In a pick and place head, this part joins a vacuum nozzle's sprung plunger to the hollow shaft of a small motor.

Heights are measured down from the motor's flange face, on the shaft's axis.
- Shaft: 5 mm, with a 2.5 mm air bore, ending at 7. The motor's pilot ends at 1.5.
- Plunger: stainless steel, 4.97 mm diameter, 7.5 long, lower end at 20 when at rest. It slides up by 1.5 and seals by its fit.
- Its keyway, 1.1 wide and 2.6 long, is centred 5.6 above its lower end, with its floor 1.8 from the axis. Use it to stop the plunger from turning or falling out.
- A cushion spring, 4.2 mm across and 4.5 long as fitted, sits above the plunger and pushes with up to 3 N.
- The nozzle's 6 mm collar must stop on the holder after 1.5 of travel.
- Torque 0.018 N m; vacuum 70 kPa.
- The next nozzle's axis is 20.5 away.
- 800 a year.

Runout at the nozzle becomes placement error, so the holder is a turned part with both bores true to one outside diameter. Brass C360 cuts cleanly and gives the steel plunger a good sliding bore.

The length adds up from the neighbours: 5 mm of shaft seat, a 1 mm web, then 12 mm for spring and plunger, 18 mm in all. The web carries the spring, and a 2.5 mm hole through it passes the air. The top clears the motor's pilot by 0.5 mm.

At 9 mm outside, the wall round the 5 mm bores is 2 mm, which gives an M2 thread five turns. One M2 hole takes the screw that grips the shaft: 0.018 N m at 2.5 mm radius is only 7 N. The other, 6.4 mm above the mouth, takes a dog point that meets the keyway's upper end at rest. The mouth is chamfered outside to a 6.6 mm face, on which the nozzle's collar stops.

CAD program (CadQuery, mm):

```python
"""Nozzle holder. Its origin is the middle of the mouth, 20 below the motor's flange face, and z points up toward the motor."""

import cadquery as cq

SPINDLE_D = 5
CHUCK_D = 9
CHUCK_L = 18
CHUCK_SEAT = 5
CHUCK_WEB, AIR_D = 1, 2.5  # between the motor's shaft and the cushion
PLUNGER_L = 7.5
DOG_Z = 6.4
CUSHION_L = CHUCK_L - CHUCK_SEAT - CHUCK_WEB - PLUNGER_L

r = CHUCK_D / 2
chuck = (
    cq.Workplane("XZ")
    .polyline([(0, 0), (r - 1.2, 0), (r, 1.2), (r, CHUCK_L - 0.3), (r - 0.3, CHUCK_L), (0, CHUCK_L)])
    .close()
    .revolve(360, (0, 0, 0), (0, 1, 0))
    .faces("<Z")
    .workplane(origin=(0, 0, 0))
    .hole(AIR_D)
    .faces("<Z")
    .workplane(origin=(0, 0, 0))
    .cskHole(SPINDLE_D, SPINDLE_D + 2 * 0.2, 90, depth=PLUNGER_L + CUSHION_L)
    .faces(">Z")
    .workplane(origin=(0, 0, CHUCK_L))
    .cskHole(SPINDLE_D, SPINDLE_D + 2 * 0.3, 90, depth=CHUCK_SEAT)
)

cross_holes = (
    cq.Workplane("XZ")
    .pushPoints([(0, CHUCK_L - CHUCK_SEAT / 2), (0, DOG_Z)])
    .circle(2 / 2)
    .extrude(-r)
)

result = chuck.cut(cross_holes)
```
